At the top of a rover's camera mast, this part holds the upper bearing of the pan spindle and keeps water out of the tube. The mast's upper end is the datum: the tube is 50 mm outside and 46 mm inside, three M3 screws enter through it 13 mm below the end, 120° apart, the 15 x 24 x 5 bearing has its upper face 3.5 mm below the end, a 17 x 28 x 7 shaft seal belongs above it, and the spindle's flange turns 6 mm above the end. The 0.4 kg head sits about 65 mm higher and can jolt with 20 N; ten are needed each year.

Bearing and seal must share one axis, so both seats are turned in the same setting, from 6061-T6 bar.

The cap is a plug with a 50 mm flange. The flange is 4 mm thick and stays 2 mm below the turning spindle. The seal lies flush with its top, in a 28 mm seat 7 mm deep, so no cup is left to hold water. Below comes the press seat for the bearing, and under that a 21 mm throat, which leaves a 1.5 mm shoulder for the outer ring and passes the 15 mm spindle freely.

The plug goes 18 mm into the mast with 0.04 mm of play, which keeps the upper bearing in line with the lower one. The jolt of 20 N is small for it. The wall is thick enough to be tapped radially for the three M3 screws, and their holes lie 3 mm below the bearing seat. Sealant under the flange closes the joint at the mast's end. The screws enter below it, and their holes run through into the throat, so each screw is also set in sealant, on its thread and under its head; without it, water would get past them into the tube.

CAD program (CadQuery, mm):

```python
"""Mast cap."""

import cadquery as cq

GRIP = 0.01
SLIP = 0.04
MAST_D = 50
MAST_THROAT = 21
MAST_BORES = (41, 46)
PAN_BEARING = (15, 24, 5, 17.9)  # 6802-2RS
PAN_SEAL = (17, 28, 7)  # DIN 3760
MAST_CAP_T, MAST_CAP_PLUG, MAST_CAP_SCREW_Z = 4, 18, -13
TOP_BEARING_Z = MAST_CAP_T - PAN_SEAL[2] - 0.5 - PAN_BEARING[2]  # in the mast cap

ledge = MAST_CAP_T - PAN_SEAL[2]
inner_edge = cq.selectors.RadiusNthSelector(0)

plug = (
    cq.Workplane("XY")
    .circle((MAST_BORES[1] - SLIP) / 2)
    .extrude(-MAST_CAP_PLUG)
    .faces("<Z").edges().chamfer(1)
)

cap = (
    cq.Workplane("XY")
    .circle(MAST_D / 2)
    .extrude(MAST_CAP_T)
    .faces("<Z").edges().chamfer(0.3)
    .faces(">Z").edges().chamfer(0.5)
    .union(plug)
)

# seal seat, bearing seat and throat
cap = (
    cap.faces(">Z").workplane().hole(PAN_SEAL[1], PAN_SEAL[2])
    .faces(">Z").edges(inner_edge).chamfer(0.5)
    .faces(">Z").workplane().hole(PAN_BEARING[1] - GRIP, MAST_CAP_T - TOP_BEARING_Z)
    .faces(cq.selectors.NearestToPointSelector((0, 0, ledge))).edges(inner_edge).chamfer(0.3)
    .faces(">Z").workplane().hole(MAST_THROAT)
)

screw = (
    cq.Workplane("XZ", origin=(0, MAST_BORES[1] / 2, MAST_CAP_SCREW_Z))
    .circle(1.5)  # M3
    .extrude(14)
)
for k in range(3):
    cap = cap.cut(screw.rotate((0, 0, 0), (0, 0, 1), 360 * k / 3))

result = cap
```
